A pressure array in a robot's fingertip reads six cells where three lengthwise electrodes cross two crosswise ones. Between the two sets goes one layer whose resistance drops under pressure.

The stack lies on a cylinder whose axis runs along the finger. The electrodes below your layer end at a radius of 11.4 mm, and those above it start at 11.6. The crossings cover 11 mm round the curve and 8.5 along it. Outside that area, each electrode runs on past one edge to a bare tail for its lead, which your layer must leave free; tails start 1 mm beyond the crossings. The two sets must never touch each other, even when the finger presses with 1.8 N and the layers creep a little. Twenty a year are needed.

The radii leave 0.2 mm, so this is a single layer of piezoresistive knit. One sheet serves all six cells; six separate patches would each need placing and would leave gaps where the electrodes could meet.

It reaches 1 mm beyond the crossings on every side, which makes it 13 mm round the curve and 10.5 along it. That margin keeps the two sets of electrodes apart if a layer shifts, and it stops exactly where the bare tails begin.

The curve bends only one way, so the piece is a plain rectangle, laser-cut flat and laid on the arch, where it spans about 65°. It needs no forming and no tooling.

The model, in CadQuery:

```python
"""Middle sheet. The origin is on the cylinder's axis, midway along the sheet, and x runs along the finger.
The sheet is modelled upside down: the electrodes below it in the brief, nearer the axis, are on its +z side here."""

import math
import cadquery as cq

FABRIC_T, STRIP_W, BAND_W, CELL_GAP = 0.2, 2, 3, 2.5
SHEET_MARGIN = 1  # the sheet stands out beyond the crossings on every side
ARRAY_W, BANDS_L = 3 * STRIP_W + 2 * CELL_GAP, 2 * BAND_W + CELL_GAP
SHEET_W = ARRAY_W + 2 * SHEET_MARGIN
MIDDLE_SHEET_L = BANDS_L + 2 * SHEET_MARGIN
ARCH_R = 11


def arch_layer(layer, width, length):
    """Fabric bent about the x axis: layer 0 starts at ARCH_R, and each next layer lies one thickness further out."""
    radius = ARCH_R + layer * FABRIC_T
    outer_radius = radius + FABRIC_T
    sweep_angle = width / (radius + FABRIC_T / 2)
    s, c = math.sin(sweep_angle / 2), math.cos(sweep_angle / 2)
    return (
        cq.Workplane("YZ")
        .workplane(offset=-length / 2)
        .moveTo(-radius * s, -radius * c)
        .threePointArc((0, -radius), (radius * s, -radius * c))
        .lineTo(outer_radius * s, -outer_radius * c)
        .threePointArc((0, -outer_radius), (-outer_radius * s, -outer_radius * c))
        .close()
        .extrude(length)
    )


def make_middle_sheet():
    return arch_layer(2, SHEET_W, MIDDLE_SHEET_L)


result = make_middle_sheet()
```
